- Holds one loop of a patient's sling at the end of a spreader bar.
- Mates with the bar's end: an upright steel edge 6 mm thick and 34 mm high. Datum: the top of that edge.
- The bar's plastic cover ends 4 mm behind the edge and rises 7 mm above the datum.
- Staff put the loop on with one hand, so leave an opening of 20 mm. A slack loop must not lift off by itself.
- Load: 981 N straight down in use, and about 4.3 kN once, if the hoist's safety stop catches a fall. It may bend then, but not let go.
- Smooth for webbing and skin; wiped with disinfectant.
- 240 a year.

Round rod has no edges to cut webbing, and a bender shapes it in one go. I use 12 mm S355, which welds to the bar, and chrome it afterwards for the wiping.

The first leg is 34 mm long, the full height of the edge, so the weld can run along all of it. A half turn of 18 mm radius makes the seat, 24 mm wide inside. The rod then rises 55 mm and curls back by 100°, until its tip stands over the first leg. A slack loop that rises straight up meets the curl, yet about 22 mm stay open between tip and cover.

The load hangs 18 mm from the leg: 981 N x 18 mm / 170 mm³ = 104 MPa, or about 147 with the bow's curvature and the direct pull. In a stop the leg sees 77 N m, where the full section yields at 288 mm³ x 355 MPa = 102. The tip is chamfered 1 mm.

CAD program (OpenSCAD, mm):

```openscad
// Sling hook, drawn lying: y is up from the top of the bar's edge, and x runs outward from the first leg's middle, 6 mm off that edge.

$fn = 96;

HOOK_D = 12;
HOOK_R = 18;
HOOK_LEGS = [34, 55, 22];
HOOK_CURL = 100;
CHAMFER = 1;
eps = 0.01;

// Straight bar along -y, with an optional chamfer at either end
module leg(start, end, start_chamfer = 0, end_chamfer = 0) {
    rotate([90, 0, 0])
        hull() {
            translate([0, 0, start + start_chamfer])
                cylinder(h = end - start - start_chamfer - end_chamfer, d = HOOK_D);
            translate([0, 0, start])
                cylinder(h = end - start, d = HOOK_D - 2 * CHAMFER);
        }
}

// Bend that sets off along -y and turns towards +x
module bow(turn) {
    translate([HOOK_R, 0, 0])
        rotate(180)
            rotate_extrude(angle = turn)
                translate([HOOK_R, 0])
                    circle(d = HOOK_D);
}

// Places its children at the end of a bend, heading along it
module after_bow(turn) {
    translate([HOOK_R, 0, 0])
        rotate(turn)
            translate([-HOOK_R, 0, 0])
                children();
}

module hook() {
    leg(0, HOOK_LEGS[0] + eps, start_chamfer = CHAMFER);
    translate([0, -HOOK_LEGS[0], 0]) {
        bow(180);
        after_bow(180) {
            leg(-eps, HOOK_LEGS[1] + eps);
            translate([0, -HOOK_LEGS[1], 0]) {
                bow(HOOK_CURL);
                after_bow(HOOK_CURL)
                    leg(-eps, HOOK_LEGS[2], end_chamfer = CHAMFER);
            }
        }
    }
}

hook();
```
